When two flat-faced oil couplings meet, a ring in the face of the moving steel sleeve must seal on the other coupling before either valve opens, then hold 100 bar. Its groove has straight sides, runs from 8.8 to 11.8 mm diameter and is 1.5 mm deep from the sleeve's face, and the sleeve has a collar 8.5 mm behind that face; the opposite face is flat steel with a 9 mm hole in the middle, and may arrive 0.5 mm off centre. Plan on 1,200 a year, each good for 300,000 contacts in oil at -35 to 80 °C.

Where the ring touches is decided by the hole opposite. The crest runs from 10.4 to 11.2 mm diameter, so with 0.5 mm of offset its inner edge is still 5.2 - 0.5 = 4.7 mm from the hole's centre, outside the 4.5 mm radius.

NBR suits the oil, but it must be a low-temperature grade: common ones stiffen too much below about -30 °C. The ring is moulded straight into the steel sleeve and bonded there, because a groove with straight sides would not keep a loose ring in when the couplings part. The mould must press on the sleeve's face at both edges of the groove; if it closed only at the collar, rubber would run out over the face. A thin film can still form at those edges, and is trimmed off, since any rubber left on the face would hold the steel faces apart.

The crest stands 0.3 mm proud. After that the steel faces meet, which limits the squeeze to 17% of the 1.8 mm height and leaves no gap for the rubber to be pushed into. Both flanks slope to leave room in the groove: 0.46 mm² of section for the 0.16 mm² that is pressed in. Most of that room is on the inner side. The outer flank stays close to the groove wall, which backs the rubber against the oil.

The model, in build123d:

```python
"""Face seal. A bead vulcanised into the sleeve's face. It seals before either valve moves.

The sleeve's face lies at z = NOSE_H, and the bead points up.
"""

from collections import namedtuple
from build123d import *

Bore = namedtuple("Bore", "d depth")
NOSE_H = 7
FACE_GROOVE, FACE_GROOVE_W, FACE_BEAD = Bore(11.8, 1.5), 1.5, 0.3


def turned(profile):
    """A solid of revolution about z, from (diameter, z) corners."""
    with BuildPart() as part:
        with BuildSketch(Plane.XZ):
            Polygon(*[(d / 2, z) for d, z in profile], align=None)
        revolve(axis=Axis.Z)
    return part.part


outer, inner, floor = FACE_GROOVE.d, FACE_GROOVE.d - 2 * FACE_GROOVE_W, NOSE_H - FACE_GROOVE.depth

result = turned([(inner, floor), (outer, floor), (outer, floor + 0.8), (outer - 0.6, NOSE_H + FACE_BEAD),
               (outer - 1.4, NOSE_H + FACE_BEAD), (inner, floor + 0.3)])
```
